The ankle of a walking robot pitches and rolls about two axes that cross at one point. This block holds the pins of both. Origin at the crossing: x along the pitch axis, y along the roll axis, z up.

- Shin fork: inner faces at x = ±12. The slot closes 31 mm above the origin.
- Foot bearings: inner faces at y = ±22. The foot's top lies 33 mm below.
- Four headed pins, one from each side, run in 12 mm bushes beyond those faces. Their 11.03 mm shanks are pressed into the block, 11.5 mm deep on the pitch axis and 14 mm on the roll axis.
- The pins are pulled whenever bushes are changed.
- Load: 4 kN along z. Motion: toe 50° up and 30° down, roll ±25°.
- 100 a year.

Four pressed pins meet in a very small block, and they will be pulled and pressed in again over its life. Softer metal would lose its grip, so I mill it from 42CrMo4 and blacken it.

The neighbours set two sizes: 23.6 mm in the fork and 43.6 mm between the foot's bearings, with 0.2 mm of play a side. The height of 28 mm is mine. It leaves 8.5 mm of steel above and below the 11 mm bores, and 6.3 mm beside the roll bores. The edges along the pitch axis are rounded by 4 mm, so the corners swing at 24.4 mm and clear both slot and foot.

The pitch bore goes right through. The roll bores stop 15.3 mm deep, 1 mm short of it, so no pin can be pressed into another's way. Each pin carries 2 kN at its bush's middle, 6.2 mm out from the block: 12.4 N m, or about 95 MPa in its 11 mm shank.

The part in CadQuery (millimetres):

```python
"""Ankle cross."""

import cadquery as cq

LEAD_IN = 0.4
PIN = 12
CROSS = (23.6, 43.6, 28)

w, length, h = CROSS
depth = (length - PIN) / 2 - 0.5

result = (
    cq.Workplane("XY")
    .box(w, length, h)
    .edges("|X")
    .fillet(4)
    .faces(">X")
    .workplane(origin=(0, 0, 0))
    .hole(PIN - 1)
    .faces(">Y")
    .workplane(origin=(0, 0, 0))
    .hole(PIN - 1, depth)
    .faces("<Y")
    .workplane(origin=(0, 0, 0))
    .hole(PIN - 1, depth)
    # the lead-ins of the four fitting bores
    .faces("<X or >X or <Y or >Y")
    .edges(cq.selectors.RadiusNthSelector(-1))
    .chamfer(LEAD_IN)
)
```
